Please design the long side member of a welded floor frame for a 1,000 kg welding positioner. We need 200 a year.

Measure from the member's middle, with plus to the rear. It runs between end closures 1,494 mm apart. Cross members 120 mm high weld to its inner side, and a tread deck lies flat across most of them, so top and bottom must be flush with those. Keep the width under 100 mm. Feet weld underneath at -700, 0 and +700.

The machine's column stands on a steel pad, 400 × 60 mm with R8 corners, centred at +530. The pad is let in from above, rests on something solid inside the member and is welded in all round with a 5 mm throat. Its height will be cut to suit you. In the worst case one member takes 6.1 kN m of vertical bending just ahead of the pad. The frame stands in a welding shop.

The height is fixed at 120 mm, and the pad needs a floor to stand on, so a closed rectangular tube suits better than an open channel. I take 120 × 80 × 6 in S355, sawn to 1,494 mm. Its section modulus is about 69,000 mm³, so 6.1 kN m gives 89 MPa ahead of the pad. The 80 mm width also leaves material beside the 60 mm pad.

The pad enters through a milled window in the top wall, centred at +530. It is 401 × 61 mm with R8.5 corners, which leaves 0.5 mm all round to drop the pad in. The lower wall stays whole as its floor.

A 5 mm throat needs a prepared edge, so the window is bevelled at 45° to a depth of 5 mm. The last 1 mm of the wall stays square and locates the pad while it is welded. Feet, cross members and end closures weld to plain faces, so nothing else is machined.

The part in CadQuery (millimetres):

```python
"""Rail."""

import cadquery as cq

base_front = -1070
base_length = 1500
tube_w, tube_h, tube_r = 80, 120, 10
tube_wall = 6
cap_t = 3
pad_length = 400
pad_w = 60
pad_r = 8
window_gap, weld_bevel = 0.5, 5  # the window is bevelled all round for a butt weld of 5 mm throat
rail_x = base_front + base_length / 2
rail_length = base_length - 2 * cap_t
window_length, window_w, window_r = pad_length + 2 * window_gap, pad_w + 2 * window_gap, pad_r + window_gap
sole_x = 210


def rounded_rect(length, width, radius):
    return cq.Sketch().rect(length, width).vertices().fillet(radius)


bore = (
    cq.Workplane("YZ")
    .placeSketch(rounded_rect(tube_w - 2 * tube_wall, tube_h - 2 * tube_wall, tube_r - tube_wall))
    .extrude(rail_length / 2, both=True)
)
window_plane = cq.Plane(origin=(sole_x - rail_x, 0, tube_h / 2))
window = (
    cq.Workplane(window_plane)
    .placeSketch(rounded_rect(window_length, window_w, window_r))
    .extrude(-tube_r)
)
bevel = (
    cq.Workplane(window_plane)
    .placeSketch(rounded_rect(window_length + 2 * weld_bevel, window_w + 2 * weld_bevel, window_r + weld_bevel))
    .extrude(-weld_bevel, taper=45)
)

rail = (
    cq.Workplane("YZ")
    .placeSketch(rounded_rect(tube_w, tube_h, tube_r))
    .extrude(rail_length / 2, both=True)
    .cut(bore)
    .cut(window)
    .cut(bevel)
)

result = rail
```
